This part holds an ultrasonic converter in a robot tool and lets the tool stand on its parking pillar. Datum: the converter's axis, z = 0 on the pillar's top plate.

The converter is a cylinder, 30 mm across, whose top is at z = 90; it weighs 420 g and hangs down through the pillar. The plate is 8 mm thick and has a hole of 40.5 mm. Two pins, 6 mm across, stand 8 mm out of it at x = ±28.

Above, a round head 84 mm across rests on the part at z = 98. Its two M4 screws, on a radius of 32 mm at 45° and 225°, reach 8 mm down. The converter's lead leaves the head 26 mm off the axis and must get to the centre. The robot lowers the tool onto the pillar unattended. 20 a year.

The part is a thick sleeve, so I turn it from 6061 and anodise it. Pins and screws set the outside: screws on a 32 mm radius need 72 mm to keep 2 mm of metal outside the thread.

The converter slides into a 30.1 mm bore. An M5 set screw holds it through a radial hole 40 mm above the pillar; the hole runs right through the wall so that the converter can be changed.

For blind parking, a 40 mm nose reaches 8 mm into the plate's hole with 0.25 mm all round. Its end tapers to 37 mm to find the hole. The pin holes are 6.2 mm, 9 mm deep, with 1 mm lead-ins.

A recess in the top, 56 mm across and 6 mm deep, gives the lead its way from 26 mm out to the centre without being pinched.

The part in OpenSCAD (millimetres):

```openscad
// Probe body. Here z = 0 lies 130 above the pillar's top plate, on the converter's axis.

$fn = 180;
eps = 0.01;

PARK_PIN_D = 6;
PROBE_D = 72;
PROBE_Z = [-130, -32];
PROBE_PILOT = 40;
CONVERTER_D = 30;
PROBE_FIX_D = 4;
PROBE_FIX_R = 32;
PROBE_FIX_ANGLES = [45, 225];
PROBE_FIX_DEPTH = 10;  // depth of the tapped holes
PROBE_PINS = [-28, 28];
PROBE_RECESS = [56, 6];  // it parks on two pins, and its lead runs from the contacts through the recess
CONVERTER_FIX_D = 5;
CONVERTER_FIX_Z = -90;

low = PROBE_Z[0];
top = PROBE_Z[1];

// A body of revolution about z, from [diameter, z] corners.
module turned(profile) {
    rotate_extrude()
        polygon([for (p = profile) [p[0] / 2, p[1]]]);
}

// A hole whose mouth looks along +z.
module drill(d, depth) {
    translate([0, 0, -depth])
        cylinder(d = d, h = depth + eps);
}

module lead_in(d, size = 0.5) {
    translate([0, 0, -size])
        cylinder(r1 = d / 2, r2 = d / 2 + size + eps, h = size + eps);
}

module park_holes(z, xs) {
    for (x = xs)
        translate([x, 0, z])
            rotate([180, 0, 0]) {
                drill(PARK_PIN_D + 0.2, 9);
                lead_in(PARK_PIN_D + 0.2, 1);
            }
}

difference() {
    turned([
        [CONVERTER_D + 0.1, low - 8],
        [PROBE_PILOT - 3, low - 8],
        [PROBE_PILOT, low - 5],
        [PROBE_PILOT, low],
        [PROBE_D - 1, low],
        [PROBE_D, low + 0.5],
        [PROBE_D, top],
        [PROBE_RECESS[0], top],
        [PROBE_RECESS[0], top - PROBE_RECESS[1]],
        [CONVERTER_D + 0.1, top - PROBE_RECESS[1]]
    ]);

    for (a = PROBE_FIX_ANGLES)
        rotate([0, 0, a])
            translate([PROBE_FIX_R, 0, top])
                drill(PROBE_FIX_D, PROBE_FIX_DEPTH);

    park_holes(low, PROBE_PINS);

    translate([0, PROBE_D / 2, CONVERTER_FIX_Z])
        rotate([-90, 0, 0])
            drill(CONVERTER_FIX_D, PROBE_D / 2 - 5);
}
```
